- 2,400 a year, for a delivery robot that carries food and parts indoors.
- Job: carry 20 kg, spread or to one side. People load it from both long sides.
- It must take a 530 x 325 mm tray and stop it from sliding off.
- Datum: centre of the shelf's underside.
- Columns: one at each end, with flat faces 620 mm apart and 230 mm wide. Each offers M5 threads 50 and 70 mm either side of the centre line, 15 mm above the datum, behind a 2.5 mm wall. The rear column is slid up to the shelves before it is screwed down.
- The next shelf is 190 mm higher; loads 150 mm high must pass between them.
- Width: at most 560 mm. Corners must be safe for passers-by.
- Wiped daily with wet cloths. Low weight matters.

For low weight I take 3 mm 5052, which also bends without cracking. It is laser cut, its four edges are bent up, the cut edges are broken and it is powder coated.

The shelf is 500 x 620 mm with 42 mm corners. Side lips 13 mm high stop the tray and stiffen the span. With the ends taken as free to turn, 200 N sags it about 2.4 mm; flat sheet would sag about 8 mm. The lips see 15.5 N m x 11.3 / 4,060 mm⁴ = 43 MPa. They still leave 177 mm to load through. If a load to one side rests on that half alone, sag and stress double, to about 4.8 mm and 86 MPa; 5052-H32 yields at 160 MPa or more, so it holds.

The end flanges rise to 21 mm, to give metal above the screws at 15 mm, and slope down to 13 mm toward the corners. They are 390 mm long, wider than the column, so they bring the load in from the sides. Reliefs 10 mm wide part flanges and lips from the flat corners.

CAD program (build123d, mm):

```python
"""Shelf. A tray with low side lips; its end flanges are screwed to the columns."""

from build123d import *

COLUMN_Y = 310
SHELF_W, SHELF_L, SHELF_R, SHELF_T, RELIEF, SHELF_TIP_R = 500, 2 * COLUMN_Y, 42, 3, 10, 2
LIP_L, LIP_H, FLANGE_L, FLANGE_H, FLANGE_FLAT, SHELF_SCREW_UP = 450, 13, 390, 21, 290, 15
UPRIGHT_X = 60
SLOT_PITCH = 20
SLOT_XS = [s * UPRIGHT_X + t * SLOT_PITCH / 2 for s in (1, -1) for t in (1, -1)]
CLEAR = {3: 3.4, 4: 4.5, 5: 5.5, 6: 6.6, 8: 9, 12: 13.5}  # ISO 273 medium clearance holes


def grid(w, l, at=(0, 0)):
    """The four corners of a hole pattern."""
    return [(at[0] + s * w / 2, at[1] + t * l / 2) for s in (1, -1) for t in (1, -1)]


def bent(points, t, r):
    """The section of a sheet whose middle runs through the points, with inside radius r."""
    with BuildSketch() as section:
        with BuildLine():
            FilletPolyline(*points, radius=r + t / 2)
        trace(line_width=t)
    return section.sketch


t, bend = SHELF_T, 2 * SHELF_T
edges = ((SHELF_L, FLANGE_L, FLANGE_FLAT, FLANGE_H, 0), (SHELF_W, LIP_L, LIP_L, LIP_H, 90))
with BuildPart() as shelf:
    with BuildSketch():
        RectangleRounded(SHELF_W, SHELF_L, SHELF_R)
        for size, span, _, _, turn in edges:
            with PolarLocations(size / 2, 2, 90 + turn):
                Rectangle(2 * bend, span, mode=Mode.SUBTRACT)
                with Locations((0, (span + RELIEF) / 2), (0, -(span + RELIEF) / 2)):
                    SlotOverall(2 * bend + RELIEF + t, RELIEF, mode=Mode.SUBTRACT)  # bend reliefs, wide so that no crack starts in them
        tips = grid(SHELF_W, LIP_L + 2 * RELIEF) + grid(FLANGE_L + 2 * RELIEF, SHELF_L)
        fillet([vertices().sort_by_distance((x, y, 0))[0] for x, y in tips], SHELF_TIP_R)
    extrude(amount=t)
    for size, span, flat, high, turn in edges:
        with BuildPart(mode=Mode.PRIVATE) as flange:
            extrude(Plane.YZ * bent([(size / 2 - bend - t, t / 2), (size / 2 - t / 2, t / 2), (size / 2 - t / 2, high)], t, t), span / 2, both=True)
            if flat < span:
                with BuildSketch(Plane.XZ):
                    Polygon((-span / 2, 0), (span / 2, 0), (span / 2, LIP_H), (flat / 2, high), (-flat / 2, high), (-span / 2, LIP_H), align=None)
                extrude(amount=size, both=True, mode=Mode.INTERSECT)
            fillet(flange.edges().filter_by(Axis.Y).filter_by(lambda e: abs(abs(e.center().X) - span / 2) < 0.01).group_by(Axis.Z)[-1], SHELF_TIP_R)
        with PolarLocations(0, 2, turn):
            add(flange.part)
    with BuildSketch(Plane.XZ):
        with Locations(*[(x, SHELF_SCREW_UP) for x in SLOT_XS]):
            Circle(CLEAR[5] / 2)
    extrude(amount=SHELF_L, both=True, mode=Mode.SUBTRACT)

result = shelf.part
```
